All the connections of a robot arm meet at the back of its base: power, signals and air. One removable piece should carry them and close the box.

Work from the centre of the box's window, 150 × 76 mm. Round it is a gasket pocket, 164 × 90, in a milled face on the end of the box. The box is 200 wide; the face narrows from 188 at its foot to 182 at its top. Six M5 threads lie at x 0 and ±87, y ±49.5.

To be mounted:
- power inlet: cutout 65 × 35, M4 on 83 × 32, flange 93 × 43
- signal inlet: cutout 52 × 35, M4 on 70 × 32, flange 80 × 43
- air union, M12 × 1, 16 mm hexagon
- inside: an M4 earth screw, and two M5 posts 44 apart for a cable clamp

Each inlet's lever swings out to 40 mm from its centre, on one long side. People pull plugs here by hand. IP54; 400 a year.

Everything fixes to one flat plate, so I laser-cut it from 4 mm S235 and tap it afterwards. That thickness gives the M4 threads nearly six turns and the M12 × 1 air port four, so no nuts are needed inside the box.

The plate is 188 × 112 mm. It spans the gasket pocket and bears on metal outside it, so the screws can't crush the gasket. At the top, where the face has narrowed to 182, the plate overhangs it by 3 mm on each side, but still bears on 9 mm of metal beside the pocket. Six 5.5 mm holes match the box.

Side by side and both level, the inlets' cutouts would take 145 of the window's 150 mm. I turn the signal inlet a quarter, which leaves room for the air port at the other end. Its lever then swings out to the panel's edge, and the power inlet's swings upward, clear of the air union. The earth thread and the two clamp-post threads sit higher than the power cutout, within the window.

CAD program (CadQuery, mm):

```python
"""Connector panel."""

import cadquery as cq

CLEAR = {3: 3.4, 4: 4.5, 5: 5.5, 6: 6.6, 8: 9, 10: 11, 12: 13.5}

PLATE_T = 4
AIR_THREAD = 12
PANEL = (188, 112, 6)
# heavy-duty connectors, with room beside each for its lever: cutout, screws, at, turn
POWER_INLET = ((65, 35, 2), (83, 32), (-18, -12), 0)  # size 10 B
SIGNAL_INLET = ((52, 35, 2), (70, 32), (54, 0), 270)  # size 6 B
INLETS, PANEL_AIR, PANEL_EARTH, CLAMP_POSTS = (POWER_INLET, SIGNAL_INLET), (-66, 24), (-44, 29), [(-22, 27), (22, 27)]
PANEL_HOLES = [(y, z) for y in (-87, 0, 87) for z in (-49.5, 49.5)]

width, height, radius = PANEL
piece = (
    cq.Workplane("XY")
    .rect(width, height)
    .extrude(PLATE_T)
    .edges("|Z")
    .fillet(radius)
)

for cutout, screws, at, turn in INLETS:
    w, h, r = cutout
    plane = cq.Workplane("XY", origin=(*at, 0)).transformed(rotate=(0, 0, turn)).plane
    window = cq.Workplane(plane).rect(w, h).extrude(PLATE_T).edges("|Z").fillet(r)
    inlet_screws = (
        cq.Workplane(plane)
        .rect(*screws, forConstruction=True)
        .vertices()
        .circle(4 / 2)
        .extrude(PLATE_T)
    )
    piece = piece.cut(window).cut(inlet_screws)

for spots, d in (
    (PANEL_HOLES, CLEAR[5]),
    (CLAMP_POSTS, 5),
    ([PANEL_AIR], AIR_THREAD),
    ([PANEL_EARTH], 4),
):
    piece = piece.cut(cq.Workplane("XY").pushPoints(spots).circle(d / 2).extrude(PLATE_T))

result = piece
```
